Behind the battery of our spraying drone is an electrical bay under a rear cover. Design the wall that carries its contents and shuts it against spills from the tank in front.

x is from the middle, z from the ground, depths rearward from the frame tube it is screwed to, at (±122, 566 and 591).

- Power board, 200 × 68, centred at z = 588: screws at (±95, 559 and 617). It carries 115 A at 52 V.
- Spray board, 240 × 44, centred at z = 524: screws at (±115, 507 and 541), (±40, 541) and (-38, 507).
- Flowmeter, 130 g: screws at (±52, 492).
- All these sit 11 mm deep.
- Battery connector: passes at z = 604, 62 mm wide and 4 high, with a part 36 wide and 14 high.
- Leads: some enter the open ends of the frame's side tubes, at x = ±168 to ±193 and z = 551 to 612. Those of the arm locks are held by a cable tie on each side at (±140, 612), through two holes 8 mm apart in height.
- Cover: its rim is 3 mm deep, up to 380 mm wide, and reaches from z = 462 to 660, but only up to 630 within 62 mm of the middle. Below, it is open for hoses and leads within 70 mm of the middle, and for the legs beyond 140 mm. It slides on 10° from level, and its screws seat at (±116, 651), 123 mm deep, and (±104, 505), 105 mm deep.

Rotor vibration, damp. 20,000 a year.

Some twenty mounting points on one wall call for a moulding. The board above 100 A makes it flame-retardant: PA6-GF30 V0, which also stays stiff when warm.

The plate is 3 mm thick, filling the space between tube and cover rim, and about 370 × 200 mm. Its outline dips and steps at the edges. Bosses 8 mm high bring the boards and flowmeter to their depth; they widen toward the plate by 15° a side.

Four long posts reach back to the cover's screws. They lean 10°, like the cover's own path, so the screws pull it straight home. I let the mould open along the same 10°, which frees the posts without slides; the bosses' steeper taper frees them too. They are conical and cored from the front, so that their feet don't sink.

The pilot holes for the boards and the flowmeter run square to the plate and would lock in that mould, so they are drilled. A stepped window fits closely round the battery connector, to let little water past.

CAD program (CadQuery, mm):

```python
"""Bulkhead. Carries the power and spray boards and the flowmeter, and shuts the rear cover's mouth against spills from the tank.
y runs forward; the frame tube's face, from which depths are counted rearward, is at y = -175."""

import math
import cadquery as cq

FRAME_Z, FRAME_SLOPE, FRAME_END = 544, 12, 175
CROSS_W, CROSS_H = 25, 50
CROSS_Y = FRAME_END - CROSS_W / 2
COVER_RIM = -178
COVER_PULL = 10
COVER_WELLS = [(116, -298, 651), (104, -280, 505)]
BOARD_HOLE_IN = 5
REAR_BOARD_Y = -186
BOARDS = {"Power": ((0, 588), 200, 68), "Spray": ((0, 524), 240, 44)}
BOARD_PROPS = {"Spray": [(-40, 17), (40, 17), (-38, -17)]}  # further screws, near the sockets
BULKHEAD_SCREWS = [(x, z) for x in (-122, 122) for z in (566, 591)]
LOCK_TIES = [(-140, 612), (140, 612)]  # cable ties, each between two holes
METER_SCREW_X = 52
Y = cq.Vector(0, 1, 0)
Z = cq.Vector(0, 0, 1)


def sin(degrees):
    return math.sin(math.radians(degrees))


def cos(degrees):
    return math.cos(math.radians(degrees))


def tan(degrees):
    return math.tan(math.radians(degrees))


def both_sides(points):
    return [(side * p[0], *p[1:]) for p in points for side in (1, -1)]


def beam_z(y):
    return FRAME_Z - y * tan(FRAME_SLOPE)


COVER_WAY = cq.Vector(0, -cos(COVER_PULL), sin(COVER_PULL))


def neighbours(corners):
    return zip(corners[-1:] + corners[:-1], corners, corners[1:] + corners[:1])


def outline(corners, origin):
    """A wire, parallel to XZ, through corners (x, z) or (x, z, radius)."""
    wire = cq.Workplane("XZ", origin=origin)
    for i, (before, corner, after) in enumerate(neighbours(corners)):
        here = cq.Vector(*corner[:2])
        radius = corner[2] if len(corner) > 2 else 0
        start = here
        if radius:
            back = (cq.Vector(*before[:2]) - here).normalized()
            on = (cq.Vector(*after[:2]) - here).normalized()
            half = back.getAngle(on) / 2
            reach = radius / math.tan(half)
            start = here + back * reach
        wire = wire.lineTo(start.x, start.y) if i else wire.moveTo(start.x, start.y)
        if radius:
            middle = here + (back + on).normalized() * (radius / math.sin(half) - radius)
            end = here + on * reach
            wire = wire.threePointArc((middle.x, middle.y), (end.x, end.y))
    return wire.close().val()


def inset(corners, by):
    """The same corners, listed counterclockwise, with every side moved inward."""
    moved = []
    for before, corner, after in neighbours(corners):
        here = cq.Vector(*corner[:2])
        a = (here - cq.Vector(*before[:2])).normalized()
        b = (cq.Vector(*after[:2]) - here).normalized()
        here = here + Z.cross(a + b) * (by / (1 + a.dot(b)))
        radius = corner[2] - math.copysign(1, a.cross(b).z) * by if len(corner) > 2 else 0
        moved.append((here.x, here.y, radius))
    return moved


def about_y(half):
    return half + [(-c[0], *c[1:]) for c in half[::-1] if c[0]]


def prism(corners, height, draft):
    """An extrusion from the frame's face, at the cover's slant, that narrows by its draft."""
    start = cq.Vector(0, -FRAME_END, 0)
    step = COVER_WAY * (height / cos(COVER_PULL))
    end = inset(corners, step.Length * tan(draft))
    return cq.Workplane(obj=cq.Solid.makeLoft([outline(corners, start), outline(end, start + step)], True))


def rod(start, direction, d, length, draft):
    return cq.Solid.makeCone(d / 2, d / 2 - length * tan(draft), length, cq.Vector(*start), direction)


def turned(profile, start):
    """A body of revolution along the cover's way from its (radius, height) corners."""
    normal = cq.Vector(-1, 0, 0)
    plane = cq.Plane(origin=start, xDir=COVER_WAY.cross(normal), normal=normal)
    return cq.Workplane(plane).polyline(profile).close().revolve(360, (0, 0), (0, 1))


def drills(points, d):
    return cq.Workplane("XZ", origin=(0, 5 - FRAME_END, 0)).pushPoints(points).circle(d / 2).extrude(20)


def board_screws(name):
    (a, b), length, width = BOARDS[name]
    return [(a + i * (length / 2 - BOARD_HOLE_IN), b + j * (width / 2 - BOARD_HOLE_IN)) for i in (-1, 1) for j in (-1, 1)] + [
        (a + x, b + y) for x, y in BOARD_PROPS.get(name, [])]


METER_SCREWS = [(side * METER_SCREW_X, 492) for side in (1, -1)]
BOSSES = board_screws("Power") + board_screws("Spray") + METER_SCREWS
CONNECTOR_Z = beam_z(-CROSS_Y) + CROSS_H / 2

plate = about_y([(40, 498, 4), (42, 482, 3), (76, 482, 4), (81, 462, 3), (143, 462, 5), (143, 571, 2), (166, 571, 2), (166, 615, 2),
                 (185, 615, 2), (185, 660, 3), (136, 660, 2), (132, 656, 2), (82, 656, 4), (62, 630, 4)])
window = about_y([(31.5, CONNECTOR_Z - 0.8), (31.5, CONNECTOR_Z + 4.4), (18.5, CONNECTOR_Z + 4.4), (18.5, CONNECTOR_Z + 14.4)])
thickness = -COVER_RIM - FRAME_END
bulkhead = prism(plate, thickness, 2).cut(prism(window, thickness, -2))

# Posts and bosses, cut off at the frame's face
for well in both_sides(COVER_WELLS):
    bulkhead = bulkhead.union(turned([(0, -135), (8, -135), (4.4, -8), (3.4, 0), (1.15, 0), (1.1, -8), (0, -8)], well))
for x, z in BOSSES:
    bulkhead = bulkhead.union(rod((x, REAR_BOARD_Y, z), Y, 6.5, 9, -15))
bulkhead = bulkhead.cut(cq.Workplane("XZ", origin=(0, -FRAME_END, 560)).rect(420, 260).extrude(-50))

# What is cored out from the front: the posts and the bosses
for well in both_sides(COVER_WELLS):
    bulkhead = bulkhead.cut(turned([(0, -140), (5.8, -140), (2.4, -10), (0, -10)], well))
for x, z in BOSSES:
    bulkhead = bulkhead.cut(rod((x, 1 - FRAME_END, z), Y * -1, 7.5, 5.5, 15))
    bulkhead = bulkhead.cut(rod((x, REAR_BOARD_Y + 7, z - 0.5), COVER_WAY, 1.4, 5, 1))

# Drilled holes
bulkhead = (
    bulkhead.cut(drills(BOSSES, 2.3))
    .cut(drills(BULKHEAD_SCREWS, 4.5))
    .cut(drills([(x, z + rise) for x, z in LOCK_TIES for rise in (-4, 4)], 3.3))
)

result = bulkhead
```
